- Keeps the front seam of a robot's body panel from being pulled open by curious fingers: 30 N outward.
- Datum: robot axis at floor level; distances to the left, forward and up.
- The panel is 4 mm ABS, gently curved. No fixing may show on its outside.
- Behind it stands a fixed steel strip, 3 mm thick, its edge 45 mm to the left and its back face 259.5 mm forward.
- The panel goes on and comes off in a straight sideways move. Nobody can reach behind it.
- Free height: from 313 to 350 mm. Behind the strip there are 12 mm free from 30 mm to the left outward; nearer the middle, a scanner's round window leaves as little as 6 mm.
- Ten a year, indoors.

Since the panel slides on sideways, a finger that points toward the middle can pass behind the steel strip by itself. The hook needs no spring and no screw.

It is printed in ABS, the same plastic as the panel, so solvent cement bonds it to the inside and nothing shows outside. Its 30 mm wide pad follows the panel's curve, which costs nothing in a print.

The finger overlaps the strip by 14 mm, with 0.3 mm of play behind it. The last 8 mm taper back by 3 mm, so the tip finds its way when the panel isn't quite in line.

The finger is 5 mm thick and 20 mm high. With 30 N acting 8 mm from its root, the stress is 30 × 8 / 83 mm³ = 3 MPa. The hook lies between 322 and 342 mm and so clears what is above and below.

CAD program (CadQuery, mm):

```python
"""Left seam hook. From the robot's axis at floor level, x runs to the left, y to the rear and z up."""

import math
import cadquery as cq

WALL = 4  # formed ABS
DECK, DECK_EDGE, CROWN = 850, 20, 3  # the deck falls by CROWN degrees to each side, which is the draft of its tool
WAIST = 305
RIDGE = 2  # the skin rises so far toward the seam, which gives the tool its draft there
SHELL_ROWS = [(285, -265, 216, -248, 24, 238, 238, 271, 0.23),
              (400, -274, 218, -236, 26, 240, 240, 271, 0.23),
              (515, -269, 218, -209, 28, 240, 241, 271, 0.23),
              (630, -241, 216, -168, 32, 232, 243, 270, 0.19),
              (710, -211, 212, -134, 36, 223, 245, 268, 0.14),
              (830, -166, 196, -83, 42, 204, 248, 265, 0.08)]
SHOULDER = (-27, 49)  # y between which the leaning flank steps out to the shoulder
BOW_T = 3
STAY_Y = -262.5
STAY_W = 90
HOOK_Z = 332


def blend(rows, z):
    """The row at height z, on smooth curves through the given rows."""
    def rate(i):
        a, b = rows[max(i - 1, 0)], rows[min(i + 1, len(rows) - 1)]
        return [(q - p) / (b[0] - a[0]) for p, q in zip(a, b)]
    k = max(0, min(len(rows) - 2, sum(r[0] <= z for r in rows) - 1))
    h = rows[k + 1][0] - rows[k][0]
    t = (z - rows[k][0]) / h
    return [(1 + 2 * t) * (1 - t) ** 2 * a + t * (1 - t) ** 2 * h * p + t * t * (3 - 2 * t) * b + t * t * (t - 1) * h * q
            for a, b, p, q in zip(rows[k], rows[k + 1], rate(k), rate(k + 1))]


def corner(before, after):
    """The curve that rounds one stretch of an outline into the next."""
    p, q = before(1), after(0)
    u, v = p - before(0.999), after(0.001) - q
    u, v = (w / abs(w) * abs(q - p) * 0.37 for w in (u, v))
    return lambda t: p * (1 - t) ** 3 + (p + u) * 3 * t * (1 - t) ** 2 + (q - v) * 3 * t * t * (1 - t) + q * t ** 3


def shell_plan(z):
    """The left half of the shell's outline at z, from the front seam to the rear one: stretches that give x + iy for t from 0 to 1."""
    _, front, cx, cy, r, side, out, rear, full = blend(SHELL_ROWS, z)
    y0, y1 = SHOULDER
    flank_x = lambda y: side - (side - cx) * ((y1 - y) / (y1 - cy)) ** 2
    face = lambda t: complex(x := t * (cx - r), front + (cy - front) * (0.7 * (x / cx) ** 2 + 0.3 * (x / cx) ** 4) - RIDGE * (1 - t) ** 3)
    flank = lambda t: complex(flank_x(y := cy + r + t * (y0 - cy - r)), y)
    shoulder = lambda t: complex(flank_x(y := y0 + t * (y1 - y0)) + (out - side) * t * t * (3 - 2 * t), y)
    back = lambda a: complex(out * math.cos(a), (rear - y1) * math.sin(a)) / math.sqrt(1 - full * math.sin(2 * a) ** 2) + 1j * (y1 + RIDGE * (1 - math.cos(a)) ** 3)
    return [face, corner(face, flank), flank, shoulder, *(lambda t, k=k: back((k + t) * math.pi / 8) for k in range(4))]


def section(plan, z, wall=0, crown=0):
    """A half section of a skin, or of the room inside its wall."""
    stretches = []
    for here, above in zip(plan(z), plan(z + 1)):
        points = []
        for t in (i / 10 for i in range(11)):
            way = here(t + 1e-4) - here(t - 1e-4)
            inward = 1j * way / abs(way)
            lean = ((above(t) - here(t)) / inward).real
            points.append(here(t) + inward * wall * math.hypot(1, lean))
        stretches.append([stretches[-1][-1] if stretches else 1j * points[0].imag, *points[1:]])
    stretches[-1][-1] = 1j * stretches[-1][-1].imag
    rows = [[cq.Vector(p.real, p.imag, z - p.real * math.tan(math.radians(crown))) for p in s] for s in stretches]
    return cq.Wire.assembleEdges([*(cq.Edge.makeSpline(r, parameters=list(range(11))) for r in rows),
                                  cq.Edge.makeLine(rows[-1][-1], rows[0][0])])


def shell_sides(wall=0):
    foot, top = WAIST - 10 - wall, DECK - DECK_EDGE
    return cq.Solid.makeLoft([section(shell_plan, foot + (top - foot) * i / 10, wall, CROWN) for i in range(11)])


edge, back = STAY_W / 2, STAY_Y + BOW_T + 0.3
hook = (
    cq.Workplane("XY", origin=(0, 0, HOOK_Z))
    .polyline([(edge + 2, back - 20), (edge + 32, back - 20), (edge + 32, back + 5), (edge - 14, back + 5),
               (edge - 14, back + 3), (edge - 6, back), (edge + 2, back)])
    .close()
    .extrude(10, both=True)
    .intersect(cq.Workplane(obj=shell_sides(WALL)), clean=True)
)

result = hook
```
